The right wing tip of a small foam aircraft unplugs for transport. I need a hard face for the foam on each side of that joint: two per aircraft, 600 a year.

Coordinates are y aft and z up from the chord plane. The wing section here runs from y = 64.5 to 189.5, with a flat underside at z = -3.5 and its crest 10.5 mm up; the curve is supplied. Through the face pass:
- the joiner tube, 3.95 mm, at (124, 0.8)
- the locating pin, 2 mm, at (80, 1)
- two magnets, 6 mm across and 2 mm thick, at (104, 3.4) and (136, 0.9), flush with the seam.

On the left joint the pin stands at y = 75.5, so that tips can't be swapped. A hand twisting the tip puts up to 12 N sideways on the pin. Expect rain and frequent plugging. The foam can be trimmed to suit your thickness.

The pin decides the material. 12 N on a 2 mm pin in a 1 mm plate is 12 / (2 x 1) = 6 MPa, which light foam can't bear but phenolic laminate can. Laminate also stays flat when wet and gives the magnets a firm edge to be glued to.

The rib is a flat plate with the wing's own outline, so a laser cuts it complete, holes included, and no tool is needed. At 1 mm thick it leaves half of each magnet's 2 mm to sit in the foam behind, where the magnet gets a second seat.

All four holes are 0.2 mm larger than what passes through them nominally: 4.2 for the 4 mm joiner size, 2.2 for the pin and 6.2 for the magnets. That leaves 0.1 mm all round for glue or sliding. The pin's hole is at y = 80, 4.5 mm behind the left joint's position, so a left tip doesn't go home here.

The part in CadQuery (millimetres):

```python
"""Right joint rib, drawn flat: x here is the wing's y (aft), y is the wing's z (up), and the plate's thickness is centred on z = 0."""

import cadquery as cq

JOINT = 234  # from the centre line to the seam of each tip
SHEET = 1  # thickness of the laminate
ROOT_NOSE = 5
JOINT_NOSE = 64.5
ROOT_TAIL = 179
JOINT_TAIL = 189.5
CREST = 0.085
UPPER = [(0, 0.5), (0.1, 1.45), (0.35, 1.35), (0.55, 0.5), (0.8, 0.05)]  # poles of the reflexed upper surface: (chord, crest)
CROWN = [0, 0.05, 0, 0.3, 0.08]  # what the low crown over the centre adds to them
CROWN_FLAT, CROWN_HALF = 20, 50
BELLY = 3.5  # flat underside below the chord plane
NOSE_RUN, TAIL_RUN = 7, 10  # where the flat begins and ends
EDGE = 1.6  # thickness of the trailing edge
SPAR_Y = 124
SPAR_Z = 0.8
JOINER_D = 4
PIN_Y = {1: 75.5, -1: 80}
PIN_Z = 1
PIN_D = 2
MAGNETS = [(104, 3.4), (136, 0.9)]
MAGNET_D = 6
GLUE = 0.1  # bond line


def mix(a, b, t):
    return a + (b - a) * t


def nose_at(x):
    return mix(ROOT_NOSE, JOINT_NOSE, abs(x) / JOINT)


def tail_at(x):
    return mix(ROOT_TAIL, JOINT_TAIL, abs(x) / JOINT)


def aerofoil(plane, nose, tail, crest, rise=0, fat=1, crown=0):
    """The reflexed section with its flat underside. rise lifts the nose, fat thins it toward a tip."""
    chord, low, lip = tail - nose, -BELLY * fat, EDGE / 2 * (1 + fat) / 2
    upper = [(nose, 0), *[(nose + f * chord, (h + crown * c) * crest * fat) for (f, h), c in zip(UPPER, CROWN)], (tail, lip)]
    rear = [(tail, -lip), (tail - TAIL_RUN / 3, low), (tail - TAIL_RUN, low)]
    front = [(nose + NOSE_RUN, low), (nose, low), (nose, 0)]
    upper, rear, front = ([(y, z + rise * (tail - y) / chord) for y, z in poles] for poles in (upper, rear, front))
    return (
        cq.Workplane(plane)
        .moveTo(*upper[0])
        .bezier(upper)
        .lineTo(*rear[0])
        .bezier(rear)
        .lineTo(*front[0])
        .bezier(front)
        .close()
    )


def station(x, plane=None):
    """The centre wing's section at x."""
    t = min(max((CROWN_HALF - abs(x)) / (CROWN_HALF - CROWN_FLAT), 0), 1)
    nose, tail = nose_at(x or CROWN_FLAT / 4), tail_at(x or CROWN_FLAT / 4)
    return aerofoil(plane or cq.Plane.named("YZ", (x, 0, 0)), nose, tail, CREST * (tail - nose), crown=t * t * (3 - 2 * t))


side = -1

section = station(JOINT, "XY")
for y, z, d in [(SPAR_Y, SPAR_Z, JOINER_D), (PIN_Y[side], PIN_Z, PIN_D), *[(*at, MAGNET_D) for at in MAGNETS]]:
    section = section.moveTo(y, z).circle(d / 2 + GLUE)

result = section.extrude(SHEET / 2, both=True)
```
